Each twin-eye ultrasonic sensor on a cleaning robot pokes through a body panel. Its two eyes need a neat surround on the outside that holds their soft sleeves and keeps passing trolleys off the eyes.

- Eyes: 22 mm apart, 14 mm across, their faces 8.5 mm above the panel. Silicone sleeves round them measure 16.5 mm when free, and 17.75 mm where they pass through the panel. In the surround and in the panel they should be squeezed by about a fifth of their wall.
- Panel: smooth, with a 17 mm hole for each eye. At two of the robot's four places it is nearly flat; at the other two it bows across the line of the eyes, to a radius of about 240 mm. The sensor is fitted from behind.
- The surround must not stand in the sound's way.
- Nothing else may be needed to hold it on.
- Indoor use, wiped with detergent, glancing knocks.
- 6,000 a year: four on every robot.

At 6,000 a year a small ABS moulding is the obvious choice. It is two hollow cones merged into one shell, 57 × 42 mm at the foot on a flat panel, 57 × 44 mm on a bowed one, and 9 mm high.

The height puts the rim 0.5 mm above the eyes, so a trolley touches plastic first. A small bevel at each rim opens outward, away from the sound. The flanks slope and the crowns are rounded to 2.5 mm, so a glancing knock slides off. The slope also lets the shell leave its mould.

Each eye hole is 16 mm. The sleeve's wall, free, is (16.5 − 14) / 2 = 1.25 mm, and the hole leaves 1 mm: squeezed by a fifth. That grip holds the housing, without screws or glue. The sleeves themselves are held in the panel's holes, where their wall goes from 1.875 mm to 1.5 mm, again a fifth.

The crown is 1.8 mm thick. On a flat panel one cone has a foot of 42 mm, the other 28 mm.

The foot has two forms, 3,000 a year of each, because a flat one suits only two of the four places. On the bowed panel the sides of a flat foot stand 21² / (2 × 240) = 0.9 mm clear, so it can rock, and catch dirt or a cloth. There the foot follows the 240 mm radius instead. The flanks run on down at their own slope until they meet the panel, which makes the foot 44 mm wide and takes its sides 22² / (2 × 240) = 1.0 mm down. The mould parts along the foot's edge, so this form has its own inserts in both halves of the mould.

The model, in build123d, draws the housing for the bowed panels; with `PANEL_R` set to `None` it draws the one with the flat foot:

```python
"""Sonar housing."""

from build123d import *

SIDES = (1, -1)  # upper eye, lower eye: y points up on the robot
ON_BASE, HANGING = (Align.CENTER, Align.CENTER, Align.MIN), (Align.CENTER, Align.CENTER, Align.MAX)
CUT = Mode.SUBTRACT
SONAR_PITCH, EYE_D, SONAR_H, SONAR_ROUND = 22, 16, 9, 2.5
EYES = [(0, side * SONAR_PITCH / 2) for side in SIDES]
SONAR_CONES = [(EYES[0], 21, 11.6), (EYES[1], 14, 11.2)]
PANEL_R = 240  # the panel's bow across the line of the eyes; None for the two flat places
cones = SONAR_CONES
height = SONAR_H
blend = SONAR_ROUND

wall = 1.8
drop = 1.5 if PANEL_R else 0  # the flanks run on this far down, and are then cut to the panel
with BuildPart() as housing:
    for inset, mode in ((0, Mode.ADD), (wall, CUT)):
        for place, foot, top in cones:
            with BuildPart(mode=mode) as cone:
                base, crown, rise = foot - 1.2 * inset, top - 0.4 * inset, height - inset
                with Locations((*place, -drop)):
                    Cone(base + drop * (base - crown) / rise, crown, rise + drop, align=ON_BASE)
                fillet(cone.edges().filter_by(GeomType.CIRCLE).sort_by(Axis.Z)[-1], blend - inset)
    if PANEL_R:
        with Locations((0, 0, -PANEL_R)):
            Cylinder(PANEL_R, 100, rotation=(90, 0, 0), mode=CUT)  # the foot follows the bowed panel
    with Locations(*[place for place, _, _ in cones]):
        Cylinder(EYE_D / 2, height, align=ON_BASE, mode=CUT)
        with Locations((0, 0, height)):
            Cone(EYE_D / 2, EYE_D / 2 + 0.5, 0.5, align=HANGING, mode=CUT)

result = housing.part
```
